The blower in a robot vacuum's emptying station breathes out through a grille in the back shell. This part cleans that air last, of fine dust and of wear from the motor's carbon brushes.

Datum: inner face of the back shell, at the centre of the sleeve round the grille.
- A sleeve on the shell surrounds the grille: 54.8 mm wide and 74.8 mm high inside, 14 mm deep.
- The blower's outlet duct enters the sleeve and ends 7 mm from the shell. Its mouth is 51 × 71 mm, with a rim about 1.4 mm wide.
- Grille: ten slots, 4 mm wide and 48 mm long, at a pitch of 7 mm.
- Warm air, in bursts of some seconds.
- No air may pass round the part.
- It stays in place while the back shell is taken off for repair.
- One per station, 60,000 a year.

Air must go through the part and not round it. I choose fine open-cell polyurethane foam, 10 mm thick, in a space of 7 mm. It must be a flame-retardant grade, UL 94 HF-1, because carbon brushes can throw sparks into the air. When the back shell goes on, the duct's rim squeezes the pad's edge by 30%, which takes up errors in depth between shell and duct.

That squeeze would not seal an edge of open-cell foam, which still breathes at 30%: air would slip sideways under the rim, through 1.4 mm of foam instead of the 10 mm that stand free in the mouth, and out by the gap of about 0.5 mm round the duct into the station. So the filter foam measures only 49 × 69 mm, and a frame of soft closed-cell foam is glued round it, 2.8 mm wide, 10 mm thick and of the same flame class. The rim presses on the frame alone. The frame reaches 1 mm into the mouth, so the rim stays on it if the duct sits off centre, and it keeps at least 0.5 mm clear of the slots.

The pad measures 54.6 × 74.6 mm, 0.1 mm less than the sleeve on each side, so it goes in without buckling and still fills the sleeve. Its corners are rounded at 5.3 mm.

Both foams have straight sides and one thickness, so they are die-cut from sheet. A little glue holds the pad to the back shell, and it comes away with the shell. The mouth feeds all 49 × 69 mm of the filter foam, but the foam lies flat on the shell and breathes out only through the slots. They open 18.9 cm² against the foam's 34 cm², so the air leaves 1.8 times as fast as it enters.

The model, in CadQuery:

```python
"""Exhaust filter, before it is squeezed. It lies on the back shell at z = 0, and z rises toward the duct; the brief's datum is at (0, 80, 0)."""

import cadquery as cq

OUTLET_W = 56
OUTLET_Z = (42, 118)
OUTLET_FOAM = 10
FRAME_W = 2.8  # the duct's rim presses on this frame


def outlet_block(by=0):
    """The blower's outlet duct where it is widest, 56 x 76 mm, grown on each side by the amount given and as thick as the foam; y is the height above the floor."""
    return (
        cq.Workplane("XY", origin=(0, sum(OUTLET_Z) / 2, 0))
        .rect(OUTLET_W + 2 * by, OUTLET_Z[1] - OUTLET_Z[0] + 2 * by)
        .extrude(OUTLET_FOAM)
        .edges("|Z")
        .fillet(6 + by)
    )


foam = outlet_block(-0.7 - FRAME_W)  # open-cell filter foam, UL 94 HF-1
frame = outlet_block(-0.7).cut(foam)  # soft closed-cell foam, UL 94 HF-1

result = foam.union(frame)  # glued on, so one solid
```
